Please design the top cover of a window cleaning robot, 30,000 a year. Millimetres from the fan's axis; y ahead, z off the glass.

- Frame: D-shaped opening, x ±111, y −129 to 103, front corners R23.5, shoulders R65.5, tail R180.5; ledge z 55.8, rim z 58.
- Six 2.9 tapping screws rise from z 45 to 53 in 6.6 cups: (±103, 45), (±52, 95), (±44, −111).
- Trim and panel, with the handle on top, stand at z 63, x ±43.5, y −117.5 to 85.5. Handle screws 2.9: (±8, 58), (±8.5, −103); pegs 3: (0, 58), (±9, −109.3).
- Speaker ring 23 at (−21.5, −83); lead plug through (0, 44); cord 5.5 down through (0, −102).
- Cord sleeve 7.5 along y at z 54, flange 12 facing back at y −83: 700 N backward. Its clamp's screws: (±7.2, −77.8).
- Press the battery's pad at (−51, 57.5), z 47.
- Fan motor: 36 across, up to z 58.5.

The hard load is the cord's 700 N; the rest is a neat lid. ABS, injection moulded, gives face, bosses and ribs in one piece with a 2.2 mm wall.

The edge clears the frame's opening by 0.3 mm and ends flush with its rim. From there the top rises over a shallow crown and a cove to the level at z 63. Six 6 mm bosses reach down to z 45, which gives the screws 8 mm of thread.

A 3 mm wall with a 5.8 mm notch takes the sleeve's flange: 700 N on about 66 mm² is 11 MPa. Two ribs behind it run back to y −109. Two more run ahead to y −22, short of the fan motor, and a cross rib joins them, so that the plateau shares the load.

The handle's front holes are round. The rear ones are 1.2 mm longer than wide, since cover and handle shrink differently over 160 mm. Two ribs press the battery's pad.

CAD program (build123d, mm):

```python
"""Cover."""

import math
from build123d import *

WALL = 2.2  # housing wall
THIN = 1.8  # wall of the small mouldings
RIB = 1.2  # at a rib's tip
RIB_DRAFT = 0.6  # ribs, bosses and bores
GAP = 0.3  # between mouldings that slide
BOSS = 6
PILOT = 2.35
CLEAR = 3.3
FOAM, SQUEEZED = 2, 1.4  # gaskets, as cut and as fitted
FRAME = (120.5, 112.5, -138.5, 33, 75, 190)
TRIM = (43.5, 85.5, -117.5, 14, 24, 80)
RIM_Z = 58
COVER_INSET = 9.8
COVER_Z = RIM_Z - WALL  # the cover's edge lies on the frame's ledge
CROWN_Z, PLATEAU_Z = 60.3, 63
COVE_FOOT, COVE_BASE, COVE_SLOPE, COVE_R = 6, 2.3, 35, 5
CASE_SCREWS = [(103, 45, 57.7), (52, 95, 57.7), (44, -111, 58.6)]  # x, y and where the boss meets the cover; mirrored
POST_Z = 43
HANDLE_SCREWS = [(8, 58, 84), (8.5, -103, 81.5)]  # x, y and top of the hole in the handle, which is not used here
HANDLE_PEGS = [(0, 58), (9, -109.3)]
HANDLE_SLOT = 1.2  # the front peg locates; the rear pegs and screws have this much more room lengthwise
LEAD_SLOT, LEAD_SLOT_Y = (14, 7), 44  # passes the button lead's plug
SPEAKER_AT = (-21.5, -83)
CORD_D = 5.5
CORD_SLOT, CORD_SLOT_Y = (6.4, 12), -102.5
CLAMP_Y = -77.8
CLAMP_Z = 54
CLAMP_SCREW_X = 7.2
CORD_STOP = (7.5, 10)
ANCHOR_Y, ANCHOR_T, ANCHOR_Z = -83, 3, 48.5  # the wall that takes the cord's pull from its sleeve's flange
BUTTRESS = (4.4, -109, 50)  # x, rear end and lower edge of the two ribs behind it
SPINE_Y, CROSS_RIB, SPINE_Z = -22, (40, -69), 56.5  # ribs that spread that load over the plateau
FLOOR_Z = 13
FLOOR_TOP = FLOOR_Z + WALL
BATTERY = (52, 29, 29)
BATTERY_AT = (-51, 57.5)
BATTERY_PAD = (40, 14, 4)
PLATE_T = 2
SPEAKER_D = 20  # outside diameter
STANDING = (Align.CENTER, Align.CENTER, Align.MIN)
CUT = Mode.SUBTRACT


def paired(*places):
    """Places with their mirror images across the centre line."""
    return [(side * x, y) for x, y, *_ in places for side in ((1, -1) if x else (1,))]


def lean(height, draft=RIB_DRAFT):
    return abs(height) * math.tan(math.radians(draft))


def plan(outline, inset=0):
    """A D-shaped outline: straight front and sides, two shoulders and a tail arc."""
    half, front, rear, corner, shoulder, tail = outline
    shoulder_y = rear + tail - math.sqrt((tail - shoulder) ** 2 - (half - shoulder) ** 2)
    reach = (tail - inset) / (tail - shoulder)
    x, y = (half - shoulder) * reach, rear + tail + (shoulder_y - rear - tail) * reach
    half, front = half - inset, front - inset
    with BuildSketch() as sketch:
        with BuildLine():
            Polyline((half, shoulder_y), (half, front), (-half, front), (-half, shoulder_y))
            RadiusArc((-half, shoulder_y), (-x, y), inset - shoulder)
            RadiusArc((-x, y), (x, y), inset - tail)
            RadiusArc((x, y), (half, shoulder_y), inset - shoulder)
        make_face()
        fillet(sketch.vertices().group_by(Axis.Y)[-1], max(corner - inset, 1))
    return sketch.sketch


def oblong(at, width, length, radius=0):
    with BuildSketch() as sketch:
        with Locations(at):
            RectangleRounded(width, length, radius) if radius else Rectangle(width, length)
    return sketch.sketch


def tapered(sketch, z0, z1, draft=RIB_DRAFT, edge_r=0):
    """The sketch at z0, narrowing toward z1, where its edge may be rounded."""
    with BuildPart() as prism:
        extrude(sketch, amount=abs(z1 - z0), dir=(0, 0, 1), taper=draft)
        if edge_r:
            fillet(prism.faces().sort_by(Axis.Z)[-1].edges(), edge_r)
    solid = prism.solid() if z1 > z0 else prism.solid().mirror(Plane.XY)
    return solid.moved(Location((0, 0, z0)))


def slab(sketch, z0, z1):
    return tapered(sketch, z0, z1, 0)


def bosses(places, d, root, tip, mode=Mode.ADD, draft=RIB_DRAFT):
    """Drafted round bosses, or bores, that are d across at their tip."""
    radii = [d / 2 + lean(tip - root, draft), d / 2][:: 1 if tip > root else -1]
    with Locations(*[(x, y, min(root, tip)) for x, y in places]):
        Cone(*radii, abs(tip - root), align=STANDING, mode=mode)


def rounds(places, d, z0, z1, mode=Mode.ADD):
    with Locations(*[(x, y, min(z0, z1)) for x, y in places]):
        Cylinder(d / 2, abs(z1 - z0), align=STANDING, mode=mode)


def holes(places, d, z0, z1):
    rounds(places, d, z0, z1, CUT)


def slots(places, d, longer, turn, z0, z1):
    """Holes that are longer one way, to take up the scatter of two mouldings' shrinkage."""
    with BuildSketch() as sketch:
        SlotCenterToCenter(longer, d, rotation=turn)
    with Locations(*places):
        add(slab(sketch.sketch, z0, z1), mode=CUT)


def pilots(places, d, mouth, end):
    """Cored holes that are d across at their mouth and narrow toward their end."""
    bosses(places, d - 2 * lean(end - mouth), mouth, end, CUT)


def ribs(lines, root, tip, thickness=RIB):
    """Drafted ribs from (x0, y0) to (x1, y1), and their mirror images if a line ends in True."""
    grow, solids = 2 * lean(tip - root), []
    for x0, y0, x1, y1, *both in lines:
        rib = tapered(oblong((0, 0), math.hypot(x1 - x0, y1 - y0) + grow, thickness + grow), root, tip)
        for side in (1, -1) if both else (1,):
            solids.append(rib.moved(Location((side * (x0 + x1) / 2, (y0 + y1) / 2), math.degrees(math.atan2(y1 - y0, side * (x1 - x0))))))
    add(solids)


def handle_holes(z0, z1):
    """For the handle's pegs and screws: round under its front foot, slotted under its rear one."""
    (front_screw, rear_screw), (front_peg, rear_peg) = HANDLE_SCREWS, HANDLE_PEGS
    holes(paired(front_screw, front_peg), CLEAR, z0, z1)
    slots(paired(rear_screw, rear_peg), CLEAR, HANDLE_SLOT, 90, z0, z1)


def crown(depth):
    """The cover's form, from its edge over the crown and the cove to the plateau, at a depth under its face."""
    edge = plan(FRAME, COVER_INSET + depth)
    with BuildPart() as form:
        add(tapered(plan(TRIM, depth / 2 - COVE_BASE), CROWN_Z - depth, PLATEAU_Z - depth, COVE_SLOPE))
        loft([edge.moved(Pos(0, 0, RIM_Z - depth)), plan(TRIM, depth / 2 - COVE_FOOT).moved(Pos(0, 0, CROWN_Z - depth))], ruled=True)
        land = form.faces().filter_by(Plane.XY).sort_by(Axis.Z)[-2]
        fillet(land.inner_wires()[0].edges(), COVE_R + depth / 2)
        add(slab(edge, COVER_Z - depth, RIM_Z - depth))
    return form.part


screws, clamp, under = paired(*CASE_SCREWS), paired((CLAMP_SCREW_X, CLAMP_Y)), PLATEAU_Z - WALL
wall_y, wall_half, notch_r = ANCHOR_Y - ANCHOR_T / 2, CLAMP_SCREW_X + 1, (CORD_D + GAP) / 2
x, y = BATTERY_AT
pad_z = FLOOR_TOP + BATTERY[2] + BATTERY_PAD[2] * SQUEEZED / FOAM
with BuildPart() as cover:
    add(crown(0))
    add(crown(WALL), mode=CUT)
    for screw in CASE_SCREWS:
        bosses(paired(screw), BOSS, screw[2], POST_Z + PLATE_T)
    pilots(screws, PILOT, POST_Z + PLATE_T, COVER_Z)
    ribs([(x - 16, y + s * 4, x + 3, y + s * 4) for s in (1, -1)], RIM_Z + 0.5, pad_z)  # press on the battery's pad
    ribs([(-CLAMP_SCREW_X, CLAMP_Y, CLAMP_SCREW_X, CLAMP_Y)], under + 0.5, CLAMP_Z, THIN)  # upper jaw of the cord clamp
    bosses(clamp, BOSS, under + 0.5, CLAMP_Z)
    pilots(clamp, PILOT, CLAMP_Z, under + 0.5)
    with Locations((0, CLAMP_Y, CLAMP_Z)):
        Cylinder(CORD_STOP[0] / 2, BOSS, rotation=(90, 0, 0), mode=CUT)
    ribs([(-wall_half, wall_y, wall_half, wall_y)], under + 0.5, ANCHOR_Z, ANCHOR_T - 2 * lean(under - ANCHOR_Z))
    ribs([(CLAMP_SCREW_X, CLAMP_Y - BOSS / 2 + 0.5, CLAMP_SCREW_X, wall_y, True)], under + 0.5, CLAMP_Z + 0.5)
    ribs([(BUTTRESS[0], wall_y, *BUTTRESS[:2], True)], under + 0.5, BUTTRESS[2], THIN)
    ribs([(CLAMP_SCREW_X, CLAMP_Y + BOSS / 2 - 0.5, CLAMP_SCREW_X, SPINE_Y, True), (-CROSS_RIB[0], CROSS_RIB[1], *CROSS_RIB)], under + 0.5, SPINE_Z, ANCHOR_T)
    bosses([SPEAKER_AT], SPEAKER_D + 4 + 2 * THIN, under + 0.5, SPINE_Z)
    with BuildSketch(Plane.XZ.offset(-wall_y)) as notch:
        with Locations((0, CLAMP_Z)):
            Circle(notch_r)
            Polygon((-notch_r, 0), (-notch_r - 0.1, ANCHOR_Z - CLAMP_Z), (notch_r + 0.1, ANCHOR_Z - CLAMP_Z), (notch_r, 0), align=None)
    extrude(notch.sketch, amount=ANCHOR_T / 2 + 0.1, both=True, mode=CUT)
    handle_holes(under, PLATEAU_Z)
    bosses([SPEAKER_AT], SPEAKER_D + 4, SPINE_Z, PLATEAU_Z, CUT)
    add(slab(oblong((0, CORD_SLOT_Y + 3), CORD_SLOT[0], CORD_SLOT[1] + 6, 3), under, PLATEAU_Z), mode=CUT)
    add(slab(oblong((0, LEAD_SLOT_Y), *LEAD_SLOT, 2), under, PLATEAU_Z), mode=CUT)

result = cover.part
```
